Datum: centre of this part's rim, z up, y forward. It closes the air chamber of a mug-top Stirling engine and carries the running gear. People must see in.

- Below: a 1 mm adhesive ring, 92.4 to 100 mm across, on a 90 °C plate.
- Inside: a floating disc, 86 mm across, needing about 2 mm of air round it. Stop its top at z = 9.8 without blocking the cylinder.
- Cylinder: a glass tube, 12 mm outside, 10 bore, on the z axis from z = 10.5 to 40.5, held airtight.
- Fixed axle: 2.99 mm, along y at x = 0, z = 68.5. Its 4 mm spacer tube seats at y = -19.3.
- An 88 mm flywheel on that axle fills y = -14.8 to -11.8. A cap on the tail starts at y = -34.8.

Loads: 20 N sideways at the top, 4 kPa inside. 20,000 a year.

One clear acrylic moulding does it all: chamber, cylinder sleeve and axle post. A heat-resistant grade suits the rim beside the plate. Walls have 0.6° of draft, so the chamber narrows from 90 to 89.8 mm and leaves the centred disc at least 1.9 mm.

Ribs 1 mm deep under the lid stop the disc 0.7 mm below the glass. The drafted sleeve can't centre a tube, so only its top 3 mm is parallel, at 12.1 mm, under a stop lip. A cone round the tube's foot takes the sealing glue. A small lip under the rim centres the adhesive ring.

The post stands at y = -24, 2.5 mm behind the wheel. It is cored to a 2.1 mm wall against sink, with a 5.6 mm solid bridge for the axle. Its foot has a 1 mm radius, as a sharp corner there would crack. The 3.02 mm axle hole and the spacer's counterbore cross the pull, so they are cut afterwards in one jig.

The part in FreeCAD (millimetres):

```python
"""Cover."""

import math
import FreeCAD as App
import Part
from FreeCAD import Vector

DRAFT = 0.6  # degrees, on the deep moulded walls
SLOPE = math.tan(math.radians(DRAFT))
EDGE_R = 0.4
ROOT_R = 0.8
BASE_D = 100
COVER_H = 14
CHAMBER_D = 90
LID_T = 3.2
FENCE_W, FENCE_H = 1, 0.8  # a lip under the rim, which centres the seal and keeps the displacer off its tacky edge
RING_D, RING_W = 85.5, 0.6
RAYS, RAY_END, RAY_W = 12, 13.3, 1
RAY_H, STAND_OFF = 0.4, 1  # their height over the lid, and under it, where they keep the cylinder's mouth open
SLEEVE_D, SLEEVE_H = 14.5, 27.5
LINER_PLAY, LINER_SEAT_L = 0.1, 3  # a parallel seat under the lip centres the liner, which goes in dry
WELL_D, WELL_H = 16, 3  # a cone round the liner's foot, filled afterwards with flexible epoxy
LIP_D, LIP_T = 11, 1  # the liner's stop at the sleeve's mouth
POST_Y, POST_H = -24, 61.5
POST_D = 12.4  # at its top; it widens downward by the draft
POST_WALL = 2  # the post is hollow below its bridge
FOOT_R = 1  # at the post's foot, where a sharp corner would crack
BRIDGE_T = 5.6  # the solid length that holds the axle, kept thin against sink
DIMPLE_D, DIMPLE_FLOOR_D = 10.4, 8  # the recess in the post's top
AXLE_H = 54.5  # above the lid
AXLE_HOLE = 3.02  # reamed for a slip fit; clear UV-curing adhesive is wicked in from the cap's side
SOCKET_L = 1.5  # a counterbore, which carries the spacer and gives it a flat seat
LINER_D = 12
SPACER_D = 4
SPACER_L = 4.5
SPACER_Y = POST_Y + POST_D / 2 - SOCKET_L


def drafted(top_d, height):
    """A round that widens downward from top_d by the draft, standing on z = 0."""
    return Part.makeCone(top_d / 2 + height * SLOPE, top_d / 2, height)


def round_top(solid, radius):
    """Fillet the edges of the solid's top face."""
    top = solid.BoundBox.ZMax
    return solid.makeFillet(radius, [e for e in solid.Edges if e.BoundBox.ZMin > top - 0.1])


reamed = True

ceiling, lip_z, axle_z = COVER_H - LID_T, COVER_H + SLEEVE_H - LIP_T, COVER_H + AXLE_H

cover = round_top(drafted(BASE_D - 2 * COVER_H * SLOPE, COVER_H), EDGE_R)
chamber = round_top(drafted(CHAMBER_D - 2 * ceiling * SLOPE, ceiling), ROOT_R)
cover = cover.cut(chamber)

for y, diameter, height, foot_r in (
    (0, SLEEVE_D, SLEEVE_H, EDGE_R),
    (POST_Y, POST_D, POST_H, FOOT_R),
):
    cover = cover.fuse(drafted(diameter, height).translated(Vector(0, y, COVER_H)))
    foot = App.BoundBox(
        -diameter, y - diameter, COVER_H - 0.1,
        diameter, y + diameter, COVER_H + 0.1,
    )
    cover = cover.makeFillet(foot_r, [e for e in cover.Edges if foot.isInside(e.BoundBox)])

fence_profile = Part.makePolygon([
    Vector(CHAMBER_D / 2, 0, 0),
    Vector(CHAMBER_D / 2 + FENCE_W, 0, 0),
    Vector(CHAMBER_D / 2 + FENCE_W - FENCE_H * SLOPE, 0, -FENCE_H),
    Vector(CHAMBER_D / 2 + FENCE_H * SLOPE, 0, -FENCE_H),
    Vector(CHAMBER_D / 2, 0, 0),
])
fence = Part.Face(fence_profile).revolve(Vector(0, 0, 0), Vector(0, 0, 1), 360)
ring = Part.makeTorus(RING_D / 2, RING_W / 2, Vector(0, 0, COVER_H))
cover = cover.fuse(fence).fuse(ring)

# each bar makes two opposite rays
bar = Part.makeBox(
    2 * RAY_END, RAY_W, STAND_OFF + LID_T + RAY_H,
    Vector(-RAY_END, -RAY_W / 2, ceiling - STAND_OFF),
)
rays = bar.multiFuse([
    bar.rotated(Vector(0, 0, 0), Vector(0, 0, 1), i * 360 / RAYS)
    for i in range(1, RAYS // 2)
]).removeSplitter()
cover = cover.fuse(rays).removeSplitter()

# the post is cored from both ends
cover = cover.cut(
    drafted(POST_D - 2 * POST_WALL, axle_z - BRIDGE_T / 2).translated(Vector(0, POST_Y, 0))
)
dimple = Part.makeCone(
    DIMPLE_FLOOR_D / 2, DIMPLE_D / 2, POST_H - AXLE_H - BRIDGE_T / 2,
    Vector(0, POST_Y, axle_z + BRIDGE_T / 2),
)
cover = cover.cut(dimple)

cover = cover.cut(Part.makeCylinder((LINER_D + LINER_PLAY) / 2, lip_z))
cover = cover.cut(drafted(LINER_D + LINER_PLAY, lip_z - LINER_SEAT_L))
well = Part.makeCone(WELL_D / 2, LINER_D / 2, WELL_H, Vector(0, 0, ceiling - STAND_OFF))
cover = cover.cut(well)
cover = cover.cut(Part.makeCylinder(LIP_D / 2, COVER_H + SLEEVE_H))

if reamed:
    cover = cover.cut(
        Part.makeCylinder(
            AXLE_HOLE / 2, 2 * POST_D, Vector(0, POST_Y - POST_D, axle_z), Vector(0, 1, 0)
        )
    )
    cover = cover.cut(
        Part.makeCylinder(SPACER_D / 2, SPACER_L, Vector(0, SPACER_Y, axle_z), Vector(0, 1, 0))
    )

result = cover.removeSplitter()
Part.show(result)
```
